A driverless truck's bumper is a bent steel sheet, 4.8 thick, with a long slot for a laser scanner. Below the slot only a narrow strip of sheet is left, and it carries a safety contact edge. It needs stiffening.

Heights are from the ground, x from the centreline.
- Strip: z = 45 to 80. The slot above it runs to x = ±490 and must stay open.
- Inner face of the sheet: an arc of 1,755 radius, with straights at 15° beyond x = ±454 and corners that begin near x = ±538.
- Two short posts tie the strip to the bumper's top plate. They stand on the new part at x = ±425.
- A push of 250 N midway between the posts may bend the strip by 3 mm at most.

300 a year.

Between the posts the strip spans 850. Alone, 35 x 4.76 of sheet has I = 315 mm⁴ against a push from the front and would give way by about 49 mm.

A flat rib lying level behind it puts the steel where it resists: 30 deep and 6.35 thick, I = 14,300 mm⁴, which bends about 1.1 mm by itself.

It is laser-cut from S355 plate to the bumper's inner curve, so it needs no bending and also holds the bent sheet to shape while it is welded. It lies at z = 55 to 61.4, clear of the slot, and offers the posts a flat seat.

The ends run to x = ±525, which is 35 past the slot, so that the stiffness does not stop at the slot's corner. They still end before the sheet's bends. It is powder-coated with the bumper.

CAD program (build123d, mm):

```python
"""Bumper rib."""

import math
from build123d import *

T5 = 4.76
T6 = 6.35
AXLE_Y = 1660
TURNING_R = 1768
EDGE_T = 8
BUMPER_HALF = 665
BUMPER_ANGLE = 15
BUMPER_CORNER = 170
BUMPER_END = 405
BUMPER_LOW = 45
SLOT_HALF = 490
X, Y, Z = Vector(1, 0, 0), Vector(0, 1, 0), Vector(0, 0, 1)


def corners(points, closed):
    """Each point of a line as (place, radius, way in, way out, signed turn)."""
    at = [Vector(p[0], p[1]) for p in points]
    for k, p in enumerate(points):
        before = (at[k] - at[k - 1]).normalized() if closed or k else None
        after = (at[(k + 1) % len(at)] - at[k]).normalized() if closed or k < len(at) - 1 else None
        before, after = after if before is None else before, before if after is None else after
        yield at[k], p[2] if len(p) > 2 else 0, before, after, math.atan2(before.cross(after).Z, before.dot(after))


def rounded(points, closed=True):
    """The lines and arcs through points (u, v) or (u, v, corner radius)."""
    stops = []
    for at, r, before, after, turn in corners(points, closed):
        leg = r * math.tan(abs(turn) / 2)
        stops.append((at - before * leg, at + after * leg, before))
    edges = []
    for k, (start, end, way) in enumerate(stops):
        if (end - start).length > 1e-6:
            edges.append(Edge.make_tangent_arc(start, way, end))
        following = stops[(k + 1) % len(stops)][0]
        if (closed or k < len(stops) - 1) and (following - end).length > 1e-6:
            edges.append(Edge.make_line(end, following))
    return edges


def inset(points, by, closed=False):
    """The parallel line, to the left."""
    moved = []
    for at, r, before, after, turn in corners(points, closed):
        way = (before + after).normalized()
        to = at + Vector(-way.Y, way.X) * (by / math.cos(turn / 2))
        moved.append((to.X, to.Y, r - math.copysign(1, turn) * by if r else 0))
    return moved


def band(points, t):
    """The section of a bent sheet that lies to the left of a line."""
    return [*points, *reversed(inset(points, t))]


def prism(way, at, length, points):
    """An outline in (y, z), (x, z) or (x, y), drawn out along X, Y or Z."""
    plane = Plane.YZ if way == X else Plane.XZ if way == Y else Plane.XY
    return Solid.extrude(Face(Wire(rounded(points))).moved(Location(way * at) * plane.location), way * length)


def slab(way, at, length, points, mode=Mode.ADD):
    add(prism(way, at, length, points), mode=mode)


def nose_line(half, radius, angle, corner, end):
    """Down the left flank, round the nose and up the right flank."""
    apex = AXLE_Y - radius / math.cos(math.radians(angle))
    shoulder = apex + half * math.tan(math.radians(angle))
    return [(-half, end), (-half, shoulder, corner), (0, apex, radius), (half, shoulder, corner), (half, end)]


def bumper_line():
    return nose_line(BUMPER_HALF, TURNING_R - EDGE_T, BUMPER_ANGLE, BUMPER_CORNER, BUMPER_END)


def on_flat(line, x):
    """Where the straight between a nose line's arc and its corner reaches x."""
    (_, y0, *_), (x1, y1, *_) = line[2], line[3]
    return x, y0 + (y1 - y0) * abs(x) / x1


line = inset(bumper_line(), T5)
with BuildPart() as p:
    slab(Z, BUMPER_LOW + 10, T6, band([on_flat(line, -SLOT_HALF - 35), line[2], on_flat(line, SLOT_HALF + 35)], 30))

result = p.part
```
